This seal keeps welding dust and splashes out of the motor room in a robot's elbow. It lies between the housing's machined side and a cast cover, whose flat flange reaches 12.5 mm beyond the opening and stands 0.8 mm off the housing when screwed down. From the motor's axis, the opening is a band round circles at x, z, radius: 0, 0, 56; 70, −34, 20; 128, 6, 16; 128, 40, 16; −62, 34, 22 mm. Six M4 screws pass at (−45, −44), (76, −60), (150, 24), (96, 63), (−10, 63) and (−90, 34). There may be traces of grease inside. The cover comes off for service; 1,500 seals are used a year in new robots.

Both faces are flat, so a flat sheet seal is enough. No stop fixes the gap of 0.8 mm: it depends on the rubber's hardness and the screws' torque, so that torque must be found on the first cover, and the screws tightened crosswise. NBR stands up to grease. A 1 mm sheet is squeezed by 0.2 mm, a fifth of its thickness, which takes up the small unevenness of machined castings. Rubber keeps its volume, so under the 12.5 mm flange the sheet widens by 12.5 × 0.2 / 0.8 = 3.1 mm, some 1.6 mm at each edge.

The inner edge follows the opening exactly, so only this bulge of some 1.6 mm hangs into the motor room, where it touches nothing that moves. The outer edge runs 13 mm beyond it, which covers the whole flange and shows 0.5 mm all round before the screws are tightened, and some 2 mm after; a missing or displaced gasket is seen at once.

The six 4.5 mm holes lie near the middle of this land and keep at least 3.7 mm of rubber on either side. They also hold the sheet in place while the cover goes on. A steel-rule die cuts outline, opening and holes in one stroke, and costs little for so large an outline.

The model, in CadQuery:

```python
"""Elbow gasket. The motor's axis runs through the origin; x is the brief's x, y is its z reversed, and the cover lies on top."""

import math
import cadquery as cq

GASKET = 1
CLEAR = {3: 3.4, 4: 4.5, 5: 5.5, 6: 6.6, 8: 9, 10: 11}


def polar(r, angle, about=(0, 0)):
    return about[0] + r * math.cos(math.radians(angle)), about[1] + r * math.sin(math.radians(angle))


def flipped(points):
    """The same pattern as seen from the other side."""
    return [(u, -v, *rest) for u, v, *rest in reversed(points)]


def wrap(circles, grow=0.0):
    """The outline of a band laid anticlockwise round circles (u, v, radius)."""
    circles = [(u, v, r + grow) for u, v, r in circles]
    pairs = list(zip(circles, circles[1:] + circles[:1]))
    leave = [math.degrees(math.atan2(b[1] - a[1], b[0] - a[0]) - math.acos((a[2] - b[2]) / math.dist(a[:2], b[:2])))
             for a, b in pairs]
    outline = cq.Workplane("XY")
    for k, (u, v, r) in enumerate(circles):
        sweep = (leave[k] - leave[k - 1]) % 360
        start, middle, end = (polar(r, leave[k - 1] + sweep * t, (u, v)) for t in (0, 0.5, 1))
        outline = outline.lineTo(*start) if k else outline.moveTo(*start)
        outline = outline.threePointArc(middle, end)
    return outline.close()


ELBOW_WINDOW = [(0, 0, 56), (70, -34, 20), (128, 6, 16), (128, 40, 16), (-62, 34, 22)]
ELBOW_COVER_HOLES = flipped([(-45, -44), (76, -60), (150, 24), (96, 63), (-10, 63), (-90, 34)])
thickness = GASKET
screw = 4

rim = wrap(flipped(ELBOW_WINDOW), 13).extrude(thickness)
window = wrap(flipped(ELBOW_WINDOW)).extrude(thickness)
holes = cq.Workplane("XY").pushPoints(ELBOW_COVER_HOLES).circle(CLEAR[screw] / 2).extrude(thickness)

result = rim.cut(window).cut(holes)
```
